- Purpose: the tail of a toy figure, turned by a child to switch it on and set the loudness.
- Datum: a ring-shaped ledge in the body; outward is positive; mm.
- Ledge: bore 13.2, in a cup 16.1 across. A collar with a 13.3 opening faces it at 1.6.
- Stop tooth: at the bottom of the bore, 34.6 degrees wide, from radius 4.2 outward, from 0 to -2.
- Control shaft on the axis: 6 across, 4.5 over its flat, which runs from 0.6 to the tip at 7.6. Its bush, 7 across, ends at -0.4.
- The control turns 300 degrees. It is off with the flat up, 5 degrees from its end; clockwise from outside is louder. Its own ends mustn't take abuse.
- The body's skin lies near 5.
- Loads: 90 N pull or push, 0.34 N m twist.
- 100,000 yearly, indoors.

Neither thrust nor twist may reach the control, so the knob carries its own bearing flange and stop. It is one ABS injection moulding, drawn along its axis.

The flange is 15.7 mm across and 1.2 mm thick, with 0.2 mm of play to ledge and collar. The D bore slides on the shaft and ends 0.6 mm beyond its tip, so a push lands on the ledge.

A lug behind the flange, 35 degrees wide and 2 mm high, meets the tooth after 290 degrees, 5 short of each end of the control. The twist gives 0.34 / 0.00525 = 65 N, or about 10 MPa of shear at the lug's root.

The grip is 12.7 mm across and stands about 6 mm out of the skin, with six flutes for small fingers. A funnel and a lead-in guide the shaft during blind assembly. A flat on the flange's rim, 0.6 mm deep, keeps the gate's stub off the cup.

CAD program (FreeCAD, mm):

```python
"""Tail knob, drawn at off. z = 0 is the flange's back, 0.2 outward of the ledge; z points outward and y up.
KNOB_SEAT, KNOB_BASE, KNOB_TIP and the flutes' depths are measured from a plane 20.1 behind the ledge."""

import math
import FreeCAD as App
import Part
from FreeCAD import Vector

DRAFT = 0.6
TAPER = math.tan(math.radians(DRAFT))
LEAD, WIDE_LEAD = 0.4, 1  # the bore's lead-in: play round the shaft at its mouth, and length
FLANGE_T = 1.2
FLANGE_W = 2
KNOB_D = 12.7
KNOB_BASE = 24
KNOB_DOME = 7.4
KNOB_TIP = 31
FLUTES, FLUTE_D, FLUTE_FROM, FLUTE_TO = 6, 1.9, (6, 26.3), (2.6, 30.7)  # radius and depth at each end of a flute
DIMPLE_D, DIMPLE_DEEP = 3.4, 0.5
KNOB_SEAT, KNOB_PLAY, KNOB_FLANGE, KNOB_LEDGE_T = 21.7, 0.2, 15.7, 2
KNOB_TURN, KNOB_LUG, KNOB_LUG_R = 290, 35, (4.2, 6.3)  # the lug meets its stop 5 degrees inside each end of the potentiometer's 300
KNOB_GATE_FLAT = 0.6  # how far the gate is sunk in the flange's rim, so that its stub clears the cup
BORE_PLAY, BORE_FREE = 0.04, 0.6  # round the shaft, and beyond its end, its shoulder and its bush
BOARD_T = 1.6
POWER_Y = -6.1  # inner face of the control's board: a depth from that same plane, but outward is negative
POT_BUSH = 7
POT_SHAFT = 6
POT_FLAT = 4.5
POT_FLAT_L = 7
POT_END = 20
POWER_TOP = POWER_Y - BOARD_T
KNOB_BACK = KNOB_SEAT - KNOB_PLAY - FLANGE_T
KNOB_STOP = (360 - KNOB_TURN - KNOB_LUG) / 2  # half the angle of the stop

ORIGIN, Z = Vector(0, 0, 0), Vector(0, 0, 1)


def ball(face_d, sag):
    """The radius of a dish."""
    return (face_d ** 2 / 4 + sag ** 2) / (2 * sag)


def sector(inner, outer, start, end, z0, z1):
    """A piece of a ring about z."""
    corners = [Vector(inner, 0, z0), Vector(outer, 0, z0), Vector(outer, 0, z1), Vector(inner, 0, z1)]
    piece = Part.Face(Part.makePolygon(corners + corners[:1])).revolve(ORIGIN, Z, end - start)
    return piece.rotated(ORIGIN, Z, start)


def d_bore(play, z):
    radius = POT_SHAFT / 2 + play
    y = POT_FLAT - POT_SHAFT / 2 + play
    x = math.sqrt(radius ** 2 - y ** 2)
    left, right = Vector(-x, y, z), Vector(x, y, z)
    return Part.Wire([
        Part.Arc(left, Vector(0, -radius, z), right).toShape(),
        Part.LineSegment(right, left).toShape(),
    ])


def slot(width, height, y, z):
    radius = height / 2
    x = width / 2 - radius
    a, b = Vector(x, y - radius, z), Vector(x, y + radius, z)
    c, d = Vector(-x, y + radius, z), Vector(-x, y - radius, z)
    return Part.Wire([
        Part.Arc(a, Vector(x + radius, y, z), b).toShape(),
        Part.LineSegment(b, c).toShape(),
        Part.Arc(c, Vector(-x - radius, y, z), d).toShape(),
        Part.LineSegment(d, a).toShape(),
    ])


r, base, tip = KNOB_D / 2, KNOB_BASE - KNOB_BACK, KNOB_TIP - KNOB_BACK
bore_end = POT_END - POWER_TOP - KNOB_BACK + BORE_FREE
flat_from = bore_end - POT_FLAT_L

ellipse = Part.Ellipse(Vector(0, 0, base + KNOB_DOME), Vector(r - base * TAPER, 0, base), Vector(0, 0, base))
dome = Part.Arc(ellipse, math.acos((tip - base) / KNOB_DOME), math.pi / 2)
outline = Part.makePolygon([
    dome.StartPoint,
    Vector(0, 0, tip),
    Vector(0, 0, 0),
    Vector(KNOB_FLANGE / 2, 0, 0),
    Vector(KNOB_FLANGE / 2, 0, FLANGE_T),
    Vector(r, 0, FLANGE_T),
    dome.EndPoint,
])
knob = Part.Face(Part.Wire([dome.toShape()] + outline.Edges)).revolve(ORIGIN, Z, 360)

# the flat for the gate
knob = knob.cut(Part.makeBox(FLANGE_W, KNOB_D, 3 * FLANGE_T,
                             Vector(KNOB_FLANGE / 2 - KNOB_GATE_FLAT, -KNOB_D / 2, -1.5 * FLANGE_T)))

dimple_r = ball(DIMPLE_D, DIMPLE_DEEP)
knob = knob.cut(Part.makeSphere(dimple_r, Vector(0, 0, tip - DIMPLE_DEEP + dimple_r)))

start, end = (Vector(radius, 0, depth - KNOB_BACK) for radius, depth in (FLUTE_FROM, FLUTE_TO))
way = (end - start).normalize()
middle = (start + end) * 0.5 + Vector(way.z, 0, -way.x) * (FLUTE_D / 2)
flute = Part.makeCylinder(FLUTE_D / 2, 9, middle - way * 4.5, way)
for i in range(FLUTES):
    knob = knob.cut(flute.rotated(ORIGIN, Z, 30 + i * 360 / FLUTES))

# a funnel for the shaft, and the bore for a 6 mm D shaft, 4.5 over its flat
knob = knob.cut(Part.makeCone(POT_BUSH / 2 + 0.4, POT_BUSH / 2, flat_from))
bore = Part.makeLoft([
    d_bore(LEAD, flat_from),  # a lead-in, then the seat
    d_bore(BORE_PLAY + POT_FLAT_L * TAPER, flat_from + WIDE_LEAD),
    d_bore(BORE_PLAY, bore_end),
], True, True)
knob = knob.cut(bore)

# cored out behind the flat
core_h = flat_from + 4
inset = core_h * math.tan(math.radians(1))
core = Part.makeLoft([
    slot(3.6, 1.3, POT_BUSH / 2, 0),
    slot(3.6 - 2 * inset, 1.3 - 2 * inset, POT_BUSH / 2, core_h),
], True, True)
knob = knob.cut(core)

# the lug that meets the stop
knob = knob.fuse(sector(*KNOB_LUG_R, 270 - KNOB_STOP - KNOB_LUG, 270 - KNOB_STOP, -KNOB_LEDGE_T, 0))

result = knob.removeSplitter()
Part.show(result)
```
